- Rear top cover of an outdoor robot. Datum: mast axis, top of the frame plate that carries the deck; x aft, in mm.
- Closes over the lower body's edge onto a foam seal. That edge is 366 to each side at x = -595, 336 at -170 and 288 at +50, and ends at +259. It lies 147 below the datum in front and about 95 at the tail.
- In front it leaves an opening, covered by a hood, for a shelf 460 wide that reaches back to x = -256.
- Mast: six 12 mm sleeves on a 126 circle, two of them at (0, ±63), and an 80 mm cable way.
- Two frame screws in 8 mm sleeves at (-188, ±100); M6 hood bolts at (-165, ±55).
- M12 antennas at (-75, ±158) and (48, ±128); cover screws at (140, ±70).
- Upright 15.9 mm tube through the right flank at (-23, 212).
- Sun, frost, rain. 30 a year, with little money for tools.

A cover about 880 x 740 mm at thirty a year rules out an injection mould. I form it from ASA over one simple tool; the finished wall is nominally 3.5 mm. The shape is 151 mm deep with sloping flanks, so the sheet isn't drawn hard and comes off the tool.

The crown is flat where it lies on the frame plate and carries antennas and covers; the mast stands on the frame plate, by sleeves that pass through the crown. From there the flanks run down to a steep lip that hangs over the body's edge. Two arms reach forward beside the opening, so the shelf can be lifted straight out.

Trimming is by router and the holes are drilled in a jig. The mast fixes the deck: its sleeves have 0.4 mm of play. At the two frame screws the holes are 11.5 mm round 8 mm sleeves, so the plastic can move 1.75 mm each way; over the 188 mm to the mast it needs about 0.5 mm in 40 K. The hood bolts must not block this: 6.6 mm holes would leave 0.3 mm each way, where the plastic needs about 0.45 mm. The bolts' 18.6 mm shoulders would also clamp the plastic to the frame plate, so a wider hole alone would not free it. So these two holes are 15 mm, round steel sleeves 12 mm wide, 6.4 mm in the bore and 4.5 mm long, on which the shoulders seat. The sleeves are glued to the frame plate, each centred by a bolt, so they stay in place when the hood comes off. That gives 1.5 mm each way, and the shoulders still cover the holes; the hood sits 1 mm higher there, which its foam seal takes up.

The part in CadQuery (millimetres):

```python
"""Deck. The brief's datum (mast axis, top of the frame plate) lies at x = 420, y = 0, z = 591.5 here; x runs aft, y to the right, z up."""

import math
import cadquery as cq

WALL = 3.5
FLOAT_HOLE = 11.5
DECK_BASE = 444
LIP_SLOPE, LIP_RISE, LIP_RUN = 65, 13, 10
DECK_Z = 595
DECK_EDGE = [(-330, 0, 447), (-330, 360, 447), (-175, 371, 448), (252, 342, 467), (473, 294, 488), (641, 141, 501), (688, 0, 505)]
DECK_TOP = [(-150, 0), (-150, 190), (-100, 205), (240, 196), (470, 161), (616, 112), (654, 0)]
DECK_ROUND = [0.5, 0.2, 0.2, 0.12, 0.14, 0.25, 0.3]
DECK_OPENING = [(-172, 385), (-176, 371), (-198, 352), (-190, 338), (-40, 314), (165, 290), (200, 240)]  # under the hood
REAR_LOCK_AT = (255, 55)
LOCK_HOLE = 15  # round a sleeve 12 wide and 4.5 long, which keeps the hood bolt's shoulder off the deck
DECK_SCREW_AT = (232, 100)
MAST_X = 420
PROBE_AT = (397, 212)
ANTENNAS = [(345, 158), (468, 128)]
MAST_PCD = 126
MAST_WAY = 80
MAST_SLEEVE = (12, 6.4, 6)
TAIL_LID_SCREWS = [(560, 70), (560, -70)]
UP = (0, 0, 1)
DOWN = (0, 0, -1)
SIDES = (-1, 1)  # left, right
LOFT_STEPS = 20


def both(half):
    """A whole outline from its half with y >= 0."""
    return [*half, *((p[0], -p[1], *p[2:]) for p in half[::-1] if p[1])]


def spans(shares, closed):
    """A row of points as straights and rounded corners; each span is three sets of weights. A share is how much of its edges a corner takes."""
    count, out = len(shares), []
    mix = lambda a, b, t: {a % count: 1 - t, b % count: t}
    for k in range(count):
        if closed or 0 < k < count - 1:
            out.append((mix(k, k - 1, shares[k]), {k: 1}, mix(k, k + 1, shares[k])))
        start, end = shares[k], 1 - shares[(k + 1) % count]
        if (closed or k < count - 1) and end - start > 1e-6:
            out.append(tuple(mix(k, k + 1, t) for t in (start, (start + end) / 2, end)))
    return out


def weighed(points, weights):
    return sum((points[k] * w for k, w in weights.items()), cq.Vector())


def round_shares(half):
    return [*half, *half[-2:0:-1]]


def patches(rings, ring_round, corner_round, lift):
    """Bezier nets of the surface that flows through the rings, moved out along its normal by lift: one row of nets for each span across the rings outside the flat top."""
    rings = [[cq.Vector(p) for p in both(ring)] for ring in rings]
    thirds = (0, 1 / 3, 2 / 3, 1)
    value = lambda p: [p[0] * (1 - t) ** 2 + p[1] * (2 * t * (1 - t)) + p[2] * t ** 2 for t in thirds]
    slope = lambda p: [(p[1] - p[0]) * (1 - t) + (p[2] - p[1]) * t for t in thirds]
    poles = lambda p: (
        p[0],
        (p[1] * 18 - p[0] * 5 - p[2] * 9 + p[3] * 2) * (1 / 6),
        (p[2] * 18 - p[3] * 5 - p[1] * 9 + p[0] * 2) * (1 / 6),
        p[3],
    )
    twice = lambda net, first, second: [second(column) for column in zip(*(first(row) for row in net))]
    rows = []
    for across in spans(ring_round, False)[1:]:
        lines = [[weighed(column, w) for column in zip(*rings)] for w in across]
        rows.append([])
        for along in spans(round_shares(corner_round), True)[3:-2]:  # the front end lies wholly in the opening
            net = [[weighed(line, w) for w in along] for line in lines]
            grids = twice(net, value, value), twice(net, slope, value), twice(net, value, slope)
            moved = [[p + u.cross(v).normalized() * lift for p, u, v in zip(*row)] for row in zip(*grids)]
            rows[-1].append(twice(moved, poles, poles))
    return rows


def row_faces(row):
    """The faces of a row of nets, lofted through curves that run along the whole row."""
    sections = []
    for k in range(LOFT_STEPS + 1):
        t = k / LOFT_STEPS
        weights = {0: (1 - t) ** 3, 1: 3 * t * (1 - t) ** 2, 2: 3 * t ** 2 * (1 - t), 3: t ** 3}
        edges = [cq.Edge.makeBezier([weighed(column, weights) for column in zip(*net)]) for net in row]
        sections.append(cq.Wire.assembleEdges(edges))
    return cq.Solid.makeLoft(sections).Faces()[:len(row)]


def formed_skin(cage, lift):
    """One side of the sheet: a lift of a cage (rings, their rounding, the corners' rounding), with its flat top."""
    rows = patches(*cage, lift)
    inner = [cq.Edge.makeBezier(list(net[0])) for net in rows[0]]
    front = cq.Edge.makeLine(rows[0][-1][0][-1], rows[0][0][0][0])
    flat = cq.Face.makeFromWires(cq.Wire.assembleEdges([*inner, front]))
    return cq.Shell.makeShell([flat, *(face for row in rows for face in row_faces(row))])


def trim_line(ring, corner_round):
    """A ring's outline as seen from above."""
    points = [cq.Vector(p[0], p[1], 0) for p in both(ring)]
    edges = [cq.Edge.makeBezier([weighed(points, w) for w in span]) for span in spans(round_shares(corner_round), True)]
    return cq.Face.makeFromWires(cq.Wire.assembleEdges(edges))


def lip(edge, run):
    """The ring that lies run further down the lip's slope than the trimmed edge."""
    points, out = [cq.Vector(p[0], p[1], 0) for p in both(edge)], []
    for k, point in enumerate(edge):
        a, b = (cq.Vector(UP).cross(points[(j + 1) % len(points)] - points[j]).normalized() for j in (k - 1, k))
        shift = (a + b) * (run * math.cos(math.radians(LIP_SLOPE)) / (1 + a.dot(b)))
        out.append((point[0] + shift.x, point[1] and point[1] + shift.y, point[2] - run * math.sin(math.radians(LIP_SLOPE))))
    return out


def flat_rings(outline, z):
    """The flat top of a shell: an inner ring and the outline."""
    middle = (outline[0][0] + outline[-1][0]) / 2
    return [[(middle + (x - middle) * k, y * k, z) for x, y in outline] for k in (0.7, 1)]


def bore(point, way, diameter, depth, start=1.0):
    """A cylinder that enters a face at a point, along way."""
    way = cq.Vector(way).normalized()
    return cq.Solid.makeCylinder(diameter / 2, depth + start, cq.Vector(point) - way * start, way)


DECK_CAGE = ([*flat_rings(DECK_TOP, DECK_Z), lip(DECK_EDGE, -LIP_RISE - 4), lip(DECK_EDGE, LIP_RUN)], [0, 0.1, 0.38, 0], DECK_ROUND)


def deck_outline():
    corners = [cq.Vector(x, y, 0) for x, y in [(-400, 385), *both(DECK_OPENING), (-400, -385)]]
    opening = cq.Face.makeFromWires(cq.Wire.makePolygon(corners, close=True))
    opening = opening.fillet2D(30, [v for v in opening.Vertices() if v.Center().x > -100])
    cables = cq.Face.makeFromWires(cq.Wire.makeCircle(MAST_WAY / 2, cq.Vector(MAST_X, 0, 0), cq.Vector(UP)))
    outline = trim_line(DECK_EDGE, DECK_ROUND).cut(opening, cables).clean()
    return max(outline.Faces(), key=lambda f: f.Area())


def deck_holes():
    flat = [*(((MAST_X + x, y), MAST_SLEEVE[0] + 0.4) for x, y in MAST_SCREWS), *((p, 4.5) for p in TAIL_LID_SCREWS),
            *(((x, s * y), d) for (x, y), d in ((ANTENNAS[0], 12.5), (ANTENNAS[1], 12.5), (REAR_LOCK_AT, LOCK_HOLE), (DECK_SCREW_AT, FLOAT_HOLE)) for s in SIDES)]
    return [*(((*p, DECK_Z), DOWN, d, 8) for p, d in flat), (probe_root(), DOWN, 16.5, 16)]


def ring_points(radius, angles):
    """Points round the mast; angle 0 is straight ahead."""
    return [(-radius * math.cos(math.radians(angle)), -radius * math.sin(math.radians(angle))) for angle in angles]


MAST_SCREWS = ring_points(MAST_PCD / 2, range(30, 360, 60))


def deck_slope():
    """The flat stretch of the deck's right flank that carries the sampling tube."""
    a, b = cq.Vector(*DECK_TOP[3], DECK_Z), cq.Vector(*DECK_TOP[4], DECK_Z)
    c = (cq.Vector(DECK_CAGE[0][2][3]) + cq.Vector(DECK_CAGE[0][2][4])) * 0.5
    return a, (b - a).cross(c - a)


def probe_root():
    origin, normal = deck_slope()
    x, y = PROBE_AT
    return (x, y, origin.z + ((origin.x - x) * normal.x + (origin.y - y) * normal.y) / normal.z)


# the deck is the layer of the trimmed column between the sheet's two skins
outline = deck_outline().moved(cq.Location(cq.Vector(0, 0, DECK_BASE)))
column = cq.Solid.extrudeLinear(outline, cq.Vector(0, 0, 400))
layers = column.split(formed_skin(DECK_CAGE, 0), formed_skin(DECK_CAGE, -WALL)).Solids()
in_wall = cq.Vector(MAST_X + MAST_WAY, 0, DECK_Z - WALL / 2)
sheet = next(layer for layer in layers if layer.isInside(in_wall))

holes = cq.Compound.makeCompound([bore(mouth, way, diameter, depth, 9) for mouth, way, diameter, depth in deck_holes()])
deck = cq.Workplane(obj=sheet).cut(cq.Workplane(obj=holes), clean=False)

result = deck
```
